A boom column stands on a square seat on top of our welded trolley frame, but the seat overhangs the frame's left side beam. We need a support under each overhanging corner.

Measured from the column axis, the side beam's outer face is at x = −65 and is 160 mm high. The seat's edge is at x = −170, and its underside is level with the beam's top. Supports are centred at y = ±130, in line with cross beams 80 mm wide on the other side of the side beam. A tray wall stands at x = −195. The tray's deck, 2 mm thick, is laid on the frame after welding; its square opening for the seat is 344 mm wide, so its edge lies at x = −172.

The boom leans to this side. At worst it presses about 16 kN on each support, at x = −122. Use is indoors. Quantity: 24 a year, two per machine.

Each support is a stub cantilever, welded to the side beam at one end and carrying the seat on top. A piece of 160 × 80 × 8 hollow section in S235, sawn 110 long, matches the side beam's height and the cross beams' width. The load path then runs straight through the side beam, and the top comes out level without packing.

It ends at x = −175. That is 5 mm beyond the seat, which leaves a ledge for the weld, and 20 mm short of the tray wall. With its opening of 344 mm, the deck would cover the outer 3 mm of that ledge, and a 4 mm fillet weld needs twice the 2 mm left. The deck's designer is therefore asked to widen the opening to 350 mm square; its edge then lies level with the support's end, 1 mm clear of the weld.

The load acts 57 mm from the side beam: 16 kN × 57 mm = 0.91 kN·m, or 7 MPa at a section modulus of 134 cm³. A lighter tube would be strong enough, but at this length it would save little and wouldn't line up with the frame. There are no holes, so the saw cuts are the only work.

CAD program (build123d, mm):

```python
"""Outrigger. x counts from the column's axis, y from the support's own middle and z from its underside."""

from build123d import *

def pair(half, middle=0):
    return middle - half, middle + half


WHEEL_W = 50
HUB_L = 25
GAUGE, LEFT_WHEEL_X = 1200, -100
TRACK_X = LEFT_WHEEL_X + GAUGE / 2
PILLOW_W = 50
RHS_W, RHS_H, RHS_WALL, RHS_R = 80, 160, 8, 12
SIDE_X = pair(GAUGE / 2 - WHEEL_W / 2 - HUB_L - PILLOW_W / 2, TRACK_X)
OUTRIGGER_X = (-175, SIDE_X[0] - RHS_W / 2)


def front(y):
    """The upright plane at y, drawn in x and z; it looks toward -y."""
    return Plane.XZ.offset(-y)


def rectangle(us, vs, r=0, mode=Mode.ADD):
    with Locations((sum(us) / 2, sum(vs) / 2)):
        size = abs(us[1] - us[0]), abs(vs[1] - vs[0])
        RectangleRounded(*size, r, mode=mode) if r else Rectangle(*size, mode=mode)


def hollow_section(plane, us, vs, wall, r):
    with BuildSketch(plane) as sketch:
        rectangle(us, vs, r)
        rectangle((us[0] + wall, us[1] - wall), (vs[0] + wall, vs[1] - wall), max(r - wall, 0), Mode.SUBTRACT)
    return sketch.sketch


def frame_tube(axis, span):
    plane = Plane.YZ.offset(span[0]) if axis == "x" else front(span[1])
    extrude(hollow_section(plane, pair(RHS_W / 2), (0, RHS_H), RHS_WALL, RHS_R), amount=span[1] - span[0])


with BuildPart() as part:
    frame_tube("x", OUTRIGGER_X)

result = part.part
```
